A diesel engine with its pumps, 356 kg together, stands on four rubber mounts inside a steel hull. We need the piece that carries one mount off the hull's side wall.

Take the centre of the mount's seat as datum. The wall is an upright 6 mm steel plate whose inner face lies 94 mm away. The mount has a round base of 90 mm and an M12 stud pointing down, and its nut is tightened from below. The two mounts next to the pumps carry most: 4.6 kN downward each when the machine drops off a kerb at 3 g. All four places use the same piece. Expect oil and damp. 160 a year.

The mount hangs 94 mm off the wall, so the piece is a short cantilever with 4.6 kN × 0.094 m = 430 N m at its root.

I fold a channel from 6 mm S235, open below: 110 mm wide, 70 deep and 144 long. The deep flanks give a section modulus of about 14,500 mm³, so the root sees 30 MPa. A flat plate of the same thickness would bend far more.

The open underside leaves room for the nut and its spanner. The channel runs 50 mm past the stud, just beyond the mount's 45 mm radius. Across the channel the bends, 15 mm in radius outside, leave 80 mm flat, so the 90 mm base overhangs the flat by 5 mm on each side. About 95% of its area still bears, which is ample for 4.6 kN. One 13.5 mm hole takes the stud. The other end is cut square, to be welded to the wall along all three sides. Laser and press brake need no tooling for this, and with its symmetrical section the same piece fits left and right.

The model, in FreeCAD:

```python
"""Engine bearer. Carries an engine mount; z = 0 is its top, and its end at +x is welded to the wall."""

import FreeCAD as App
import Part
from FreeCAD import Vector

PLATE = 6
WALL = 440  # outer face of the tub's walls
INSIDE = WALL - PLATE
MOUNT_X = 340
CLEAR = {3: 3.4, 4: 4.5, 5: 5.5, 6: 6.6, 8: 9, 10: 11, 12: 13.5, 14: 15.5, 16: 17.5, 20: 22}  # clearance holes


def rounded_block(length, width, height, top, radius):
    """A block from x = -50, centred on y, with its two long top edges rounded off."""
    block = Part.makeBox(length, width, height, Vector(-50, -width / 2, top - height))
    edges = [e for e in block.Edges if e.BoundBox.XLength > 1 and e.CenterOfMass.z > top - height / 2]
    return block.makeFillet(radius, edges)


t = 6
bend = 1.5 * t  # inner bend radius
length = INSIDE - MOUNT_X + 50

bearer = rounded_block(length, 110, 70, 0, bend + t)
bearer = bearer.cut(rounded_block(length, 110 - 2 * t, 70 - t, -t, bend))
bearer = bearer.cut(Part.makeCylinder(CLEAR[12] / 2, t, Vector(0, 0, -t)))

result = bearer
Part.show(result)
```
